A drone's outer wing slides onto the centre wing by a tube of 38.1 × 1.5 mm, which enters a spar with a 38.4 mm bore and a 42.4 mm outside. The tube's inner end, the datum, needs a fitting that guides it into the spar and gives the lock screw a thread. That M5 × 16 screw enters from above, with its head on the spar, and passes 5.5 mm holes in both tubes 12 mm from the datum. It must hold the wing panel against 120 N along the spar. The fitting stays in the tube for good, the spar is open beyond it, and the joint is made and parted at every outing. Each aircraft has two, so 40 are made a year.

A round part with one cross thread is a simple turning job, and 6061-T6 is light and holds a thread insert well.

The stem is 35 mm across and 24 mm long. It fits the tube's 35.1 mm bore with 0.05 mm of glue all round and puts the screw in the middle of its length. The screw goes in and out at every outing, which wears a bare aluminium thread however long it is, and the plug can't be replaced once it is glued in. So the hole takes a stainless M5 wire thread insert 10 mm long: it is drilled 5.2 mm and tapped 16 mm deep with the insert's own tap, which cuts 6.04 mm across. Before the plug is glued in, the insert is set 0.5 mm below the surface, clear of the tube's bore, and its tang is broken off to let the screw through. After both tube walls the screw reaches about 12 mm into the plug, so it fills the whole insert, twice its diameter, and the 120 N pull is small for an M5.

A shoulder 1 mm thick, as wide as the tube, sets the depth and covers the sawn edge. Beyond it the nose tapers to 33 mm over 7 mm, which finds the spar's bore even when the heavy panel is held a little off line.

The part in CadQuery (millimetres):

```python
"""Joiner plug. Its nose leads the joiner, the wing's tube, into the spar; the lock screw clocks it while the glue cures.

z = 0 is the tube's inner end, +z runs into the tube, and +x is up, where the lock screw enters.
"""

import math
import cadquery as cq

JOINER = (38.1, 1.5)
JOINER_Y0 = 550
LOCK_Y = 562
PLUG_LENGTH = 24
PLUG_NOSE = 8
WIRE_INSERT = {"d": 5.2, "tap": 6.04}  # for a stainless M5 wire thread insert, 10 long: drill, and outside of the insert's own tap


def tapped_cut(point, d, tap, depth, tap_depth):
    """What drill and tap take away, from point towards -x; a drill's depth is that of its point."""
    r = d / 2
    tip = r / math.tan(math.radians(59))
    return (
        cq.Workplane("XY", origin=point)
        .polyline([(0, 0), (0, tap / 2), (-tap_depth, tap / 2), (-tap_depth, r), (tip - depth, r), (-depth, 0)])
        .close()
        .revolve(360, (0, 0), (1, 0))
    )


PLUG_R = JOINER[0] / 2 - JOINER[1] - 0.05
JOINER_PLUG = [(0, -PLUG_NOSE), (PLUG_R - 1, -PLUG_NOSE), (JOINER[0] / 2, -1), (JOINER[0] / 2, 0), (PLUG_R, 0), (PLUG_R, PLUG_LENGTH - 0.5), (PLUG_R - 0.5, PLUG_LENGTH), (0, PLUG_LENGTH)]

result = (
    cq.Workplane("XZ")
    .polyline(JOINER_PLUG)
    .close()
    .revolve(360, (0, 0), (0, 1))
    .cut(tapped_cut((PLUG_R, 0, LOCK_Y - JOINER_Y0), **WIRE_INSERT, depth=16 + 5, tap_depth=16))
)
```
